Our toy drone talks to its remote at 2.4 GHz and should be heard at 25 m indoors. Please design the antenna that is soldered into its circuit board.

The board is 0.8 mm thick, with a plated hole of 0.8 mm. Measure from the board's underside at that hole. A narrow plastic spine covers the space above: its ceiling is at least 8 mm up for 25.5 mm straight back from the hole. Below it, parts on the board reach up to 3.8 mm. The board has ground copper nearly everywhere, so stay well away from it. There is no load beyond handling and falls. 200,000 a year.

A quarter wave at 2.45 GHz is 300 / 2.45 / 4 = 30.6 mm, far more than the 8 mm of height. So the wire rises as high as it can and then runs back along the spine.

I use plain copper wire of 0.6 mm, which solders well, drops easily into the 0.8 mm hole and holds its own shape. It is cut and bent once, on a 1.5 mm centreline radius. It starts 0.3 mm below the board for the solder joint, and its horizontal run has its top at 7.4 mm, leaving 0.6 mm to the ceiling and 3 mm to the parts beneath. The run ends 25 mm behind the hole. Along the bend the whole wire measures 31.8 mm, of which 30.7 mm stands above the board: the quarter wave.

CAD program (build123d, mm):

```python
"""Antenna. z = 0 is the wire's lower end, 0.3 mm below the board's underside; the run goes back along -y."""

from build123d import *

ANTENNA_D = 0.6
ANTENNA_RISE, ANTENNA_RUN, ANTENNA_R = 7.4, 25, 1.5     # a quarter wave at 2.4 GHz

with BuildPart() as antenna:
    with BuildLine():
        FilletPolyline((0, 0, 0), (0, 0, ANTENNA_RISE), (0, -ANTENNA_RUN, ANTENNA_RISE), radius=ANTENNA_R)
    with BuildSketch():
        Circle(ANTENNA_D / 2)
    sweep()

result = antenna.part
```
